Half of the swinging gearbox of a robot vacuum's wheel; it holds motor, gear pins and wheel bearing. (x, y) from the pivot axis, arm dropped; z along it.

- Motor on the pivot: 32 x 22.7 mm, face at z 32.5, 8 mm boss, two M2.5 threads on a 17 mm circle.
- Fixed bearing ring round the motor's tail: 37.1 mm bore, z 6.4 to 10.
- Pins: 2.5 mm at (12.5, -3.7) and (23.7, -14.7), 3 mm at (38.6, -21.8).
- Gears on them, in turn: 20.7, 24 and 26 mm across, from z 37.1, 40.6 and 34.2 up; under the last two their pinions, 9.4 and 12.5 mm across, from z 33.6 and 27.1 up; on the axle 22.7 mm, from z 27.3.
- Wheel bearing 11 x 5 mm at (40.8, -37.6), from z 21.8; 132 N.
- Wheel: inner face z 26.5, hollow 53.8 mm inside, with a 47.6 mm ring up to z 24.2, ribs and boss up to z 19.7, and an 8.6 mm neck from there to the bearing. Hair must stay out.
- Cover from z 36.5, on four 2.2 mm tapping screws.
- Switch plunger at y 17.7, z 3.7: push its tip from x -1 to 1 at full drop.
- Upper stop: 121 N on the edge.
- 300,000 a year.

Five axes have to keep their distances, so I choose PC-ABS, which shrinks little and evenly and is tough enough for the stop's blow. It is moulded with the parting across the axes: one half forms the motor cup and underside, the other the gear room.

The motor cup doubles as the pivot. It tapers from 37.6 to 36.8 mm at its end, which leaves 0.15 mm a side in the ring and a wall of 1.5 mm there. A finger on its end works the switch, with a ramp so that the switch can be fitted later.

The floor steps up to z 27.5 beside the tyre, for 1 mm of clearance. At the axle a 52.5 mm guard goes down 4.5 mm into the hollow wheel with a 0.7 mm gap, and its rim surrounds the wheel's own ring, so hair meets a labyrinth.

The bearing seat is 0.04 mm tight over a 2.8 mm land, then widens for entry. A lip 1.2 mm high laps the cover against dust.

The part in CadQuery (millimetres):

```python
"""Gearbox case."""

import math
import cadquery as cq


def polar(r, angle, about=(0, 0)):
    return about[0] + r * math.cos(math.radians(angle)), about[1] + r * math.sin(math.radians(angle))


def bearing_of(a, b):
    """The angle at which b lies from a."""
    return math.degrees(math.atan2(b[1] - a[1], b[0] - a[0]))


def apex(a, from_a, b, from_b):
    """The point at these distances from a and b, on the left of the line from a to b."""
    base = math.dist(a, b)
    return polar(from_a, bearing_of(a, b) + math.degrees(math.acos((from_a**2 + base**2 - from_b**2) / (2 * from_a * base))), a)


DRAFT = 1  # moulded walls
CORE_DRAFT = 0.75  # bores, bosses and the motor cup
PIVOT = (0, 0)
ARM_LENGTH, ARM_DROP = 55.5, 42.7  # pivot to axle, and its angle below the x axis with the arm dropped
AXLE = polar(ARM_LENGTH, -ARM_DROP)
STAGES = [(0.5, 12, 40, 0.3), (0.5, 17, 46, 0), (0.6, 13, 42, 0.3), (0.8, 13, 27, 0.3)]
CENTRES = [m * (pinion + wheel) / 2 for m, pinion, wheel, _ in STAGES]
FIRST_AT = polar(CENTRES[0], -16.5)
SECOND_AT = polar(CENTRES[1], -44.3, FIRST_AT)
THIRD_AT = apex(SECOND_AT, CENTRES[2], AXLE, CENTRES[3])
GEAR_FACES = [(3, 4.5), (3.6, 7), (5, 7.1)]  # wheel and pinion of each compound gear
FIRST_Z, SECOND_Z, THIRD_Z = 37.1, 44.2, 39.2  # their cored faces: the first looks down, the others up
END_PLAY = 0.15
PINS = [(2.5, 14, 33.4), (2.5, 16, 30), (3, 22, 21.5)]  # ISO 8734: diameter, length, foot
PIN_GRIP = 0.025
FLOOR_Z, FLOOR_T, OVER_TYRE_Z = 25, 1.7, 27.5  # the floor steps up where it passes over the tyre
SEAM_Z = 36.5
BOX_WALL = 2
LAP = 0.95
LAP_H = 1.2
LOBE_R, BUMP_R, BLEND_R = 17.5, 5.2, 3
COVER_SCREWS = [(25.6, -37.2), (53.4, -29.2), (4.8, -16.2), (7.5, 9.2)]
BULGE, HEEL, THROAT = ((40, -24), 17), ((-1.3, -13), 5), ((4, -33.1), -10)  # arcs of the outline: centre, radius
CROWN, NECK = ((4.3, 7.5), 7.8), (PIVOT, 6.6)
TAP_L = 8
TAP_PILOT = 1.85
WELL_Z = 43.7
WELL_FLOOR = 1.4
SCREW_BOSS_D = 4.8
PILOT_Z = WELL_Z - TAP_L - 0.7  # floor of the cover screws' holes
GUARD_D, GUARD_LIP_Z, RING_T = 52.5, 22, 1.4  # hair guard
GUARD_SEAMS, SEAM_W, SEAM_H = [(-141, -135), (37, 31)], 0.6, 0.15  # two fine ridges on the guard: their angles at the lobe and at the edge
CUP_D, CUP_BORE, CUP_END_Z = 37.6, 33.8, 6.5
FINGER_L, FINGER_Z, FINGER_RAMP = 4.5, 1.5, 1.2  # on the cup's tail, for the drop switch
WHEEL_BEARING = (5, 6.9, 11, 5)
WHEEL_BEARING_Z = 21.8
SEAT_GRIP = 0.04
SEAT_WALL = 1.6
SEAT_LAND = 2.8
SCREW_CLEAR = 2.8
SCREW_GRIP = 2
SCREW_WELL = 5.4
HUB_NECK_D = 8.6
MOTOR_Z, MOTOR_TURN = 32.5, -10
MOTOR_BOSS_D = 8
MOTOR_PCD = 17
PLUNGER_PRESSED = 2.05


def tan(angle):
    return math.tan(math.radians(angle))


def belt(arcs, inset=0):
    """The outline that runs anticlockwise round arcs (centre, radius), tangent to each; a negative radius is hollow."""
    arcs = [(centre, r - inset) for centre, r in arcs]
    normals = [bearing_of(a, b) - math.degrees(math.acos(round((ra - rb) / math.dist(a, b), 12))) for (a, ra), (b, rb) in zip(arcs, arcs[1:] + arcs[:1])]
    outline = cq.Workplane("XY").moveTo(*polar(arcs[0][1], normals[-1], arcs[0][0]))
    for k, (centre, r) in enumerate(arcs):
        start, end = normals[k - 1], normals[k]
        sweep = (end - start) % 360 if r > 0 else -((start - end) % 360)
        outline = outline.threePointArc(polar(r, start + sweep / 2, centre), polar(r, end, centre))
        onward, r_onward = arcs[(k + 1) % len(arcs)]
        if math.dist(centre, onward) > abs(r - r_onward) + 1e-6:
            outline = outline.lineTo(*polar(r_onward, end, onward))
    return cq.Face.makeFromWires(outline.close().val())


def drafted(face, z0, z1, angle=DRAFT):
    """A face, drawn at z0, extruded to z1 and narrowing by the draft angle on the way."""
    return cq.Workplane(obj=cq.Solid.extrudeLinear(face.moved(cq.Location(cq.Vector(0, 0, z0))), cq.Vector(0, 0, z1 - z0), angle))


def peg(at, d, z0, z1, angle=CORE_DRAFT):
    """A round boss or core pin, d across at z0, narrowing toward z1."""
    foot, way, high = cq.Vector(*at, z0), cq.Vector(0, 0, math.copysign(1, z1 - z0)), abs(z1 - z0)
    if angle:
        return cq.Workplane(obj=cq.Solid.makeCone(d / 2, d / 2 - high * tan(angle), high, foot, way))
    return cq.Workplane(obj=cq.Solid.makeCylinder(d / 2, high, foot, way))


def mouth(at, d, z, way, lead=0.3):
    """The lead-in chamfer of a hole that starts at z and goes in that way."""
    return peg(at, d + 2 * lead, z, z + way * (lead + 0.1), 45)


def seat(at, d, floor, z):
    """A gripping bore from its floor out to z: a straight land, then a tapered lead-in."""
    way = math.copysign(1, z - floor)
    land = floor + way * min(SEAT_LAND, abs(z - floor) - 0.5)
    return peg(at, d, floor, land, 0).union(peg(at, d, land, z, -2)).union(mouth(at, d + 0.1, z, -way))


def arm_outline(inset=0):
    """The gearbox at its seam."""
    bump = COVER_SCREWS[1]
    below, above = apex(bump, BUMP_R + BLEND_R, AXLE, LOBE_R + BLEND_R), apex(BULGE[0], BULGE[1] + BLEND_R, bump, BUMP_R + BLEND_R)
    return belt([NECK, HEEL, THROAT, (AXLE, LOBE_R), (below, -BLEND_R), (bump, BUMP_R), (above, -BLEND_R), BULGE, CROWN], inset)


def gear_room(inset=BOX_WALL):
    """The deep part of the case, beside the motor cup."""
    r = CUP_BORE / 2 + inset * 0.8
    cup = cq.Face.makeFromWires(cq.Wire.makeCircle(r, cq.Vector(0, 0, 0), cq.Vector(0, 0, 1)))
    cup = cup.rotate(cq.Vector(0, 0, 0), cq.Vector(0, 0, 1), 180)  # its seam lies outside the room
    room = arm_outline(inset).cut(cup).Faces()[0]
    return room.fillet2D(1, [v for v in room.Vertices() if abs(math.hypot(v.X, v.Y) - r) < 1e-4])


GEAR_AT = [FIRST_AT, SECOND_AT, THIRD_AT]
GEAR_SPANS = [(FIRST_Z, FIRST_Z + sum(GEAR_FACES[0])), (SECOND_Z - sum(GEAR_FACES[1]), SECOND_Z), (THIRD_Z - sum(GEAR_FACES[2]), THIRD_Z)]
MOTOR_SCREWS = [polar(MOTOR_PCD / 2, MOTOR_TURN + side) for side in (90, 270)]
CUP_END_R = CUP_D / 2 - (SEAM_Z - CUP_END_Z) * tan(CORE_DRAFT)
FINGER_T = CUP_END_R - CUP_BORE / 2 - 0.1
FINGER_R = (CUP_END_R + CUP_BORE / 2) / 2
FINGER_X = PLUNGER_PRESSED / 2  # the plunger's stroke lies evenly about the top of the cup

floor, boss_top = FLOOR_Z + FLOOR_T, WELL_Z - WELL_FLOOR
case = drafted(arm_outline(), SEAM_Z, OVER_TYRE_Z, -DRAFT).union(peg(PIVOT, CUP_D, SEAM_Z, CUP_END_Z))

# hair guard, with the labyrinth's outer ring under it
case = (
    case.union(drafted(arm_outline(), SEAM_Z, floor, -DRAFT).intersect(peg(AXLE, GUARD_D, floor, OVER_TYRE_Z, -DRAFT)))
    .union(peg(AXLE, GUARD_D, floor, GUARD_LIP_Z, DRAFT))
    .cut(peg(AXLE, GUARD_D - 2 * RING_T, GUARD_LIP_Z, FLOOR_Z, DRAFT))
)
for inner, outer in GUARD_SEAMS:
    a, b = polar(LOBE_R, inner, AXLE), polar(GUARD_D / 2 - SEAM_W, outer, AXLE)
    case = case.union(
        cq.Workplane("XY", origin=(0, 0, floor))
        .center((a[0] + b[0]) / 2, (a[1] + b[1]) / 2)
        .slot2D(math.dist(a, b) + SEAM_W, SEAM_W, bearing_of(a, b))
        .extrude(SEAM_H)
    )

# gear room and motor room
case = case.cut(drafted(gear_room(), SEAM_Z, OVER_TYRE_Z + FLOOR_T, CORE_DRAFT))
case = case.cut(drafted(gear_room(), SEAM_Z, floor, CORE_DRAFT).intersect(peg(AXLE, GUARD_D - 2 * BOX_WALL, floor, SEAM_Z, -DRAFT)))
for at in COVER_SCREWS[2:]:  # screw bosses over the cup
    case = case.union(peg(at, SCREW_BOSS_D, OVER_TYRE_Z + 1, boss_top))
case = case.cut(peg(PIVOT, CUP_BORE, CUP_END_Z, SEAM_Z - FLOOR_T))
for at, d in zip(COVER_SCREWS[2:], (4.2, 5.2)):  # and their feet inside it
    case = case.union(peg(at, d, SEAM_Z - 1, PILOT_Z - 1.2))
case = case.union(
    drafted(arm_outline(BOX_WALL - LAP), SEAM_Z, SEAM_Z + LAP_H).cut(drafted(arm_outline(BOX_WALL), SEAM_Z, SEAM_Z + LAP_H, -CORE_DRAFT))
)

# motor seat: pilot and two screw wells
motor_plane = cq.Workplane("XY", origin=(0, 0, MOTOR_Z))
case = (
    case.union(motor_plane.circle(MOTOR_BOSS_D / 2 + 1.5).extrude(SEAM_Z - MOTOR_Z - 1))
    .union(cq.Workplane("XY", origin=(0, 0, MOTOR_Z)).pushPoints(MOTOR_SCREWS).circle(SCREW_WELL / 2 + 1.2).extrude(SEAM_Z - MOTOR_Z - 1))
    .cut(peg(PIVOT, MOTOR_BOSS_D + 0.1, MOTOR_Z, MOTOR_Z + 2, 0).union(peg(PIVOT, MOTOR_BOSS_D + 0.1, MOTOR_Z + 2, SEAM_Z, -3)))
    .cut(mouth(PIVOT, MOTOR_BOSS_D + 0.1, MOTOR_Z, 1))
)
for at in MOTOR_SCREWS:
    case = case.cut(peg(at, SCREW_WELL, SEAM_Z, MOTOR_Z + SCREW_GRIP, 0)).cut(peg(at, SCREW_CLEAR, MOTOR_Z, SEAM_Z, 0))

# seats of the gear pins
for at, (d, _, foot), (low, _), base in zip(GEAR_AT, PINS, GEAR_SPANS, (MOTOR_Z, OVER_TYRE_Z + 1, PINS[2][2] - 1.2)):
    case = (
        case.union(peg(at, d + 3, *((base, low - END_PLAY) if at == SECOND_AT else (low - END_PLAY, base))))
        .cut(peg(at, d - PIN_GRIP, foot, low, 0))
        .cut(mouth(at, d - PIN_GRIP, low - END_PLAY, -1, 0.6))
    )

# seat of the wheel bearing
case = (
    case.union(peg(AXLE, WHEEL_BEARING[2] + 2 * SEAT_WALL, FLOOR_Z, WHEEL_BEARING_Z - 1.3))
    .cut(seat(AXLE, WHEEL_BEARING[2] - SEAT_GRIP, WHEEL_BEARING_Z, floor))
    .cut(peg(AXLE, HUB_NECK_D + 0.8, WHEEL_BEARING_Z - 2, WHEEL_BEARING_Z, 0))
)

# tall screw bosses, tied to the wall and cored from below
for at, way in zip(COVER_SCREWS, (215, 5)):
    tie = (
        cq.Workplane(cq.Plane(origin=(*at, floor), xDir=(*polar(1, way), 0), normal=(0, 0, 1)))
        .center((BUMP_R - 1.2) / 2, 0)
        .rect(BUMP_R - 1.2, 3.4)
        .extrude(SEAM_Z - 0.5 - floor, taper=CORE_DRAFT)
    )
    case = case.union(peg(at, SCREW_BOSS_D + 0.2, floor, boss_top)).union(tie).cut(peg(at, 2.4, FLOOR_Z, PILOT_Z - 1.4))
for at in COVER_SCREWS:
    case = case.cut(peg(at, TAP_PILOT, boss_top, PILOT_Z)).cut(mouth(at, TAP_PILOT, boss_top, -1))

# finger for the drop switch: it meets the plunger squarely, and has a ramp for fitting the switch
back, face = FINGER_X - FINGER_L, FINGER_X + 0.03
finger = (
    cq.Workplane("XZ")
    .polyline([(back, CUP_END_Z), (back + 0.1, FINGER_Z), (face - FINGER_RAMP, FINGER_Z), (face - 0.05, FINGER_Z + FINGER_RAMP), (face, CUP_END_Z)])
    .close()
    .extrude(-CUP_D)
    .intersect(
        peg(PIVOT, 2 * FINGER_R + FINGER_T, CUP_END_Z, FINGER_Z).cut(peg(PIVOT, 2 * FINGER_R - FINGER_T, CUP_END_Z, FINGER_Z, -CORE_DRAFT))
    )
)

result = case.union(finger)
```
